In a pen plotter this part holds a short ball guide on which the pen slide floats, and limits that float. Its back lies on an aluminium plate; from the guide's centre, that plate has M3 threads at (±12.5, ±15) and M2 threads for the rail at (0, ±15). Four screw heads, 3.8 mm wide and 2 mm high, stand out of it at x -1 and 11, z -5.5 and 7.5. The rail is 40 mm long. The slide is 40 mm wide, reaches from z -19 to 21, and lies 8 to 14 mm in front of the rail's seat, with a larger tool plate on its front. It must stop after 1.5 mm down and 3 mm up. A 5 mm spring, 14 mm long as fitted, presses down on it from z = 24 on the centre line; it stands in a notch through the slide, 6 mm wide and open at the top, with its floor at z = 10. A hand can load the slide with 50 N downward. We need 400 a year.

Stops above and below, a rail seat and a spring seat make a channel, which prints in one piece. I use PETG with the flat back on the printer's bed, so the walls rise without supports.

The floor is 6 mm thick. The rail's screws pass through it into the aluminium, so no thread depends on plastic. Four 4.5 mm holes clear the screw heads behind.

The walls' inner faces are at z -20.5 and 24, which gives the float. They end 0.5 mm behind the tool plate, so it can pass over them. The lower wall is 3.5 mm thick; with 50 N at its very edge it bends at 50 x 13.5 / 106 = 6 MPa. That pulls across the printed layers, but it's still low for PETG. A small rib above the rail's end comes within 0.5 mm of the slide and keeps the spring from slipping out backward.

The part in OpenSCAD (millimetres):

```openscad
/*
Carrier. A channel: the float rail lies on its floor, and its two walls stop the slider.

The back lies on z = 0 and the channel opens toward +z; the brief's z is y here.
*/

$fn = 96;
EPS = 0.01;

CLEAR = [[2, 2.4], [3, 3.4], [4, 4.5]];
SIDES = [-1, 1];
MGN7_PITCH = 15;
MGN7_HEIGHT = 8;
MGN7_GRID = [12, 13];
FLOAT_RAIL_L = 40;
FLOAT_RAIL_FIXED = [0, 2];
LIFT_Z = 148;
LIFT_BLOCK_Z = -50;
TOOL_X = -5;
TOOL_Z = 97;
CARRIER_W = 52;
CARRIER_Z = [-24, 29];
CARRIER_R = 4.5;
CARRIER_BACK = 6;
CARRIER_GRID = [25, 30];
SLIDER_Z = [-19, 21];
SLIDER_T = 6;
FLOAT_RANGE = [-1.5, 3];
ROOM_Z = SLIDER_Z + FLOAT_RANGE;
SPRING_NOTCH = 6;
SLIDER_OUT = CARRIER_BACK + MGN7_HEIGHT;
TOOL_OUT = SLIDER_OUT + SLIDER_T;
CARRIER_D = TOOL_OUT - 0.5;

function grid(d) = [for (i = SIDES, j = SIDES) [i * d[0] / 2, j * d[1] / 2]];

function rail_holes(pitch, length) =
    let (count = floor((length - pitch / 2) / pitch) + 1)
    [for (k = [0 : count - 1]) (k - (count - 1) / 2) * pitch];

LIFT_BLOCK_SCREWS = [for (p = grid(MGN7_GRID)) [p[0], LIFT_BLOCK_Z + p[1]]];
CARRIER_SCREWS = grid(CARRIER_GRID);
FLOAT_RAIL_SCREWS = [for (k = FLOAT_RAIL_FIXED) [0, rail_holes(MGN7_PITCH, FLOAT_RAIL_L)[k]]];
heads = [for (p = LIFT_BLOCK_SCREWS) [p[0] - TOOL_X, p[1] + LIFT_Z - TOOL_Z]];

// A block, centred in x, between two heights.
module span(width, ends, depth, base = 0) {
    translate([-width / 2, ends[0], base])
        cube([width, ends[1] - ends[0], depth]);
}

// The full block, with its top outer edge rounded.
module block() {
    length = CARRIER_Z[1] - CARRIER_Z[0];
    rotate([90, 0, 90])
        linear_extrude(CARRIER_W, center = true)
            translate([CARRIER_Z[0], 0])
                hull() {
                    square([length - CARRIER_R, CARRIER_D]);
                    square([length, CARRIER_D - CARRIER_R]);
                    translate([length - CARRIER_R, CARRIER_D - CARRIER_R])
                        circle(r = CARRIER_R);
                }
}

module holes(diameter, places) {
    for (p = places)
        translate([p[0], p[1], -EPS])
            cylinder(d = diameter, h = CARRIER_D + 2 * EPS);
}

module carrier() {
    difference() {
        union() {
            difference() {
                block();
                span(CARRIER_W + 2 * EPS, ROOM_Z, CARRIER_D, CARRIER_BACK);
            }
            // keeps the spring's top in the slider's notch
            span(SPRING_NOTCH, [FLOAT_RAIL_L / 2 + 0.5, ROOM_Z[1] + EPS], SLIDER_OUT - 0.5);
        }
        holes(lookup(3, CLEAR), CARRIER_SCREWS);
        holes(lookup(2, CLEAR), FLOAT_RAIL_SCREWS);
        holes(lookup(4, CLEAR), heads);
    }
}

carrier();
```
